The rear hatch of a drone's pod is held by four quarter-turn studs. Each stud needs an anchorage in the thin shell beneath it, and the hatch needs a firm stop.

Datum: the stud's axis, with z = 0 on the shell's outer face.
- Shell: 4.6 mm thick, with a hole of 10.5 mm. Its inner face curves away by about 0.15 mm at 12 mm from the axis.
- Closed hatch: its underside lies at z = 3.5, where its soft seal is squeezed enough.
- Receptacle for the stud: 5 mm outside, 8 mm long, bonded in.
- A retaining ring on the stud, 6.5 mm across and 0.5 mm thick, must find room above the receptacle.
- Pull on each stud: about 17 N from the seal. A hand on the hatch presses the other way, down on the anchorages.
- Rain must not run through to the electrics below.
- 120 a year.

A flanged post does both jobs. The 24 mm flange lies under the shell, so the stud's pull presses it against the skin and doesn't peel the bond. Its upper face falls by 0.15 mm toward the rim, to follow the curve.

The 10 mm post passes the shell's hole and ends just under the closed hatch. It stops the hatch there, so a hand leaning on it can't crush the seal. That push does pull the flange away from the skin, and only the bond resists it. With 200 N on one post, the 366 mm² between the hole and the rim carry 0.55 MPa on average; a structural adhesive that suits PA12 and the shell's ASA bears several times that.

The bore is 5.3 mm, for the receptacle and its adhesive. Above it a 7 mm counterbore, 0.8 mm deep, takes the retaining ring. The bore is blind, with over 4 mm of material below, so water that gets past the stud stays out of the pod.

The piece is sintered in PA12, which gives flange, post and stepped bore in one go.

The model, in FreeCAD:

```python
"""Hatch boss. Bonded under the shell. Its post holds a stud's receptacle, and stops the hatch when the seal is squeezed.

Here z = 0 is the top of the flange, 4.75 below the shell's outer face: the shell's 4.6 and 0.15 of adhesive."""

import FreeCAD as App
import Part
from FreeCAD import Vector

POD_WALL = 4.6
SEAL_T = 3.5
BOND = 0.15
BOSS_D = 24
BOSS_H = 5
BOSS_CROWN = 0.15
BOSS_POST = 10
INSERT_D = 5
INSERT_L = 8
RETAINER_D = 6.5
RETAINER_ROOM = 0.8


def turned(profile):
    """The section (radius, z) of a round piece, upright in the XZ plane."""
    points = [Vector(r, 0, z) for r, z in profile]
    return Part.Face(Part.makePolygon(points + points[:1]))


top, bore, room = POD_WALL + SEAL_T + BOND / 2, INSERT_D / 2 + BOND, RETAINER_D / 2 + 0.25
floor = top - RETAINER_ROOM - INSERT_L
boss = turned([(0, floor), (bore, floor), (bore, top - RETAINER_ROOM), (room, top - RETAINER_ROOM), (room, top), (BOSS_POST / 2, top), (BOSS_POST / 2, 0),
               (BOSS_D / 2, -BOSS_CROWN), (BOSS_D / 2, -BOSS_H), (0, -BOSS_H)]).revolve(Vector(0, 0, 0), Vector(0, 0, 1), 360)

result = boss
Part.show(result)
```
